When a satellite's solar panel has opened, a spring strap drops over a small catch and locks the hinge for good. This part is the catch.

- It sits in a blind reamed hole, 7.00 mm wide and 11 mm deep, in a titanium hinge leaf. It must never work loose.
- The strap is 0.6 mm thick, with a round window of 11 mm. It settles with its near face about 0.85 mm above the leaf and pulls sideways with 2.23 kN.
- The joint must have no play once latched, although parts vary by a few tenths. The strap's screw holes are drilled together with those of its own leaf, while its window lies on the catch.
- The strap must not climb off under load.
- It works in vacuum, hot and cold, with no lubricant.
- 56 are needed a year.

A taper takes up the play: the strap slides down it until the hinge's stop faces are tight. I choose 4°. Its tangent is 0.07, below any likely dry friction, so a sideways pull can't push the strap off again. From its place at 0.85 the strap can slide down only 0.65 to the land, which takes up 0.05; upward there is 0.28. So the taper alone can't cover a few tenths: drilling the strap's holes in place removes those, and the taper takes up what is left.

The head is 9 across at the root and 5.5 high, which leaves the 11 window 2 of room to drop over. A straight land of 0.2 lies below the taper.

The strap presses on 9 × 0.6 mm², or 413 MPa. Soft stainless steel would dent, so the part is grade 5 titanium, with a yield of 830. In the 7 shank, 2.23 kN acting 1.15 above the leaf gives 76 MPa of bending and 58 of shear.

The shank is turned to 7.024, for a press fit of 0.024, and is 10 long, so the head seats before the hole's bottom is reached. Titanium galls on titanium and could seize halfway, so the shank is pressed in wet with a thin coat of primer, never dry. Shank and taper are turned from one bar.

The part in CadQuery (millimetres):

```python
"""Latch strike."""

import math
import cadquery as cq

STRIKE_D = 9
STRIKE_H = 5.5
STRIKE_LAND = 0.2
STRIKE_TAPER = 4
STRIKE_SHANK = (7, 10)
STRIKE_SLOPE = math.tan(math.radians(STRIKE_TAPER))
STRIKE = [(0, -STRIKE_SHANK[1]), (STRIKE_SHANK[0] / 2 + 0.012, -STRIKE_SHANK[1]), (STRIKE_SHANK[0] / 2 + 0.012, 0), (STRIKE_D / 2, 0), (STRIKE_D / 2, STRIKE_LAND),
          (STRIKE_D / 2 - (STRIKE_H - STRIKE_LAND) * STRIKE_SLOPE, STRIKE_H), (0, STRIKE_H)]

chamfer_size = 0.3

result = (
    cq.Workplane("XZ")
    .polyline(STRIKE)
    .close()
    .revolve(360, (0, 0, 0), (0, 1, 0))
    .faces("<Z")
    .edges()
    .chamfer(chamfer_size)
)
```
